This plate closes the hub of a six-rotor spraying drone from above. 200 a year, exposed to damp and spray. Datum: hub centre, x to the side, y to the rear.

- Six arms lie at 0, 60, 120 degrees and so on. Each is held by two clamps, 88 and 132 mm out, with M3 screws 18.5 mm either side of the arm.
- Full thrust puts up to 1.5 kN on a clamp.
- Four rubber dampers for the flight controller button into 6 mm holes at (±19, ±42). Their grooves take 2 mm sheet.
- Two M3 receiver posts stand at (±8, 92).
- Two screws below, at (±28.5, 102), are tightened from above with a hex key.
- Fingers must reach six cable plugs underneath, 48 to 65 mm from the centre.
- The canopy's inner wall is 145 mm out at the arms and 135 mm out between them.

Everything asked for is a hole or an edge, so this is a flat blank: 6061-T6, laser-cut, deburred and anodised against the spray. The dampers' grooves set the thickness at 2 mm.

The outline follows the canopy with lobes 143 mm out at the arms and sides 133 mm out between them, which leaves 2 mm all round. That keeps metal outside the outer clamp screws, where the 1.5 kN arrives.

A hexagonal hatch, 140 mm across flats, opens the middle for the plugs. The dampers sit inside that area, so two tabs, 54 mm wide, reach in to 34 mm from the centre. Each leaves 8 mm from a damper's centre to the edge. The tabs partly cover the four front and rear plugs, which I accept, as their outer sides stay in reach. The hatch's corners are rounded at 8 mm.

Two 6 mm holes let the key through to the screws below.

CAD program (CadQuery, mm):

```python
"""Top plate."""

from math import cos, radians, sin
import cadquery as cq

ARMS = 6
ARM_PITCH = 360 / ARMS
LOBE_R, LOBE_HALF = 149, 32  # the canopy's bottom rim has a lobe at each arm
SIDE_R, SIDE_HALF = 139, 37  # and a side between two arms
PLATE_T = 2
PLATE_INSET = 6  # from the canopy's bottom rim in to the plate's edge
HATCH_R = 70  # the top plate's opening, which bares the arms' plugs
TAB_RIM = 8  # two tabs reach into it and carry the flight controller's dampers
KEY_HOLE = 6  # lets a key through the top plate to the regulator's screws
CLAMP_R = (88, 132)  # two root clamps an arm
CLAMP_HOLES = 37
DAMPER_HOLE = 6
DAMPER_X, DAMPER_Y = 19, 42  # close to the flight controller, so that it also rocks slower than the rotors turn
DAMPERS = [(x, y) for x in (-DAMPER_X, DAMPER_X) for y in (-DAMPER_Y, DAMPER_Y)]
REGULATOR_Y = 102
REGULATOR_HOLES = 57
GNSS_Y = 92
GNSS_HOLES = 16
M3 = 3.4


def polar(r, angle):
    return r * cos(radians(angle)), r * sin(radians(angle))


def turned(points, angle):
    c, s = polar(1, angle)
    return [(x * c - y * s, x * s + y * c) for x, y in points]


HUB_PLAN = [p for k in range(ARMS)
            for p in turned([(LOBE_R, -LOBE_HALF), (LOBE_R, LOBE_HALF)],
                            k * ARM_PITCH) + turned([(SIDE_R, -SIDE_HALF), (SIDE_R, SIDE_HALF)], (k + 0.5) * ARM_PITCH)]
ROOT_HOLES = [p for k in range(ARMS) for p in turned([(r, y * CLAMP_HOLES / 2) for r in CLAMP_R for y in (-1, 1)], k * ARM_PITCH)]
REGULATOR_SCREWS = [(x * REGULATOR_HOLES / 2, REGULATOR_Y) for x in (-1, 1)]
GNSS_POSTS = [(x * GNSS_HOLES / 2, GNSS_Y) for x in (-1, 1)]

tabs = (
    cq.Workplane("XY")
    .pushPoints([(0, y * (DAMPER_Y - TAB_RIM + HATCH_R / 2)) for y in (-1, 1)])
    .rect(2 * (DAMPER_X + TAB_RIM), HATCH_R)
    .extrude(PLATE_T)
)
hatch = (
    cq.Workplane("XY")
    .polygon(ARMS, 2 * HATCH_R / cos(radians(ARM_PITCH / 2)))
    .extrude(PLATE_T)
    .rotate((0, 0, 0), (0, 0, 1), ARM_PITCH / 2)
    .cut(tabs)
    .edges("|Z")
    .fillet(TAB_RIM)
)

plate = (
    cq.Workplane("XY")
    .polyline(HUB_PLAN)
    .close()
    .offset2D(-PLATE_INSET, "intersection")
    .extrude(PLATE_T)
    .edges("|Z")
    .fillet(6)
    .cut(hatch)
    .faces(">Z")
    .workplane(origin=(0, 0, 0))
    .pushPoints(ROOT_HOLES + GNSS_POSTS)
    .hole(M3)
    .pushPoints(DAMPERS)
    .hole(DAMPER_HOLE)
    .pushPoints(REGULATOR_SCREWS)
    .hole(KEY_HOLE)
)

result = plate
```
